We need ballast for the tail of a lifting arm, to offset part of the tool's weight. In all it should come to between 43 and 46 kg, centred 760 mm behind the arm's pivot. It hangs between two tail plates that stand 60 mm apart and are joined there by one M20 bolt. The nearest thing between those plates is a cylinder's rod eye, 390 mm from the bolt's centre. Outside them, the cylinder's body comes within 280 mm of the bolt's centre when the tail is at its lowest. The arm tilts about 30 degrees each way, so the weight must not shift or rattle. One fitter puts it on at a height of over two metres. Indoors, painted. The line builds 60 arms a year.

One block of 44 kg is too much for a fitter on a ladder, so I split it into three equal discs of 14.8 kg. Even one of these takes both hands, so the fitter must stand on a work platform, not on a ladder. Plain S235 plate is the cheapest dense material, and a disc looks the same however it turns on its bolt.

At 350 mm diameter and 19.7 thick, three discs weigh 44.5 kg. The 175 mm radius stays far inside the 390 to the rod eye, and clears the cylinder's body by 105 when the tail is at its lowest. Three plates of a full 20 would fill the 60 mm gap before painting. Skimmed to 19.7 they stack to 59.1, which leaves 0.9 for the paint on all eight faces, and the bolt then draws the tail plates tight.

The outline is plasma-cut. The 20.5 mm hole fits the bolt closely and is countersunk to 30 on one face, so that the screw holding the disc for skimming lies below the surface. The rims are chamfered 0.5 for handling.

CAD program (build123d, mm):

```python
"""Counterweight."""

from build123d import *

WEIGHT_D = 350
WEIGHT_T = 19.7
WEIGHT_HOLE = 20.5
WEIGHT_SINK = 30
EDGE = 0.5  # the chamfer round plates that are too large to tumble
UP = (Align.CENTER, Align.CENTER, Align.MIN)
FLIP = Rot(180, 0, 0)


def rims(plate):
    """The outer edges of both faces of a plate that is being built."""
    faces = plate.faces().sort_by(Axis.Z)
    return faces[0].outer_wire().edges() + faces[-1].outer_wire().edges()


with BuildPart() as disc:
    Cylinder(WEIGHT_D / 2, WEIGHT_T, align=UP)
    chamfer(rims(disc), EDGE)
    with Locations(FLIP):
        CounterSinkHole(WEIGHT_HOLE / 2, WEIGHT_SINK / 2, counter_sink_angle=90)

result = disc.part
```
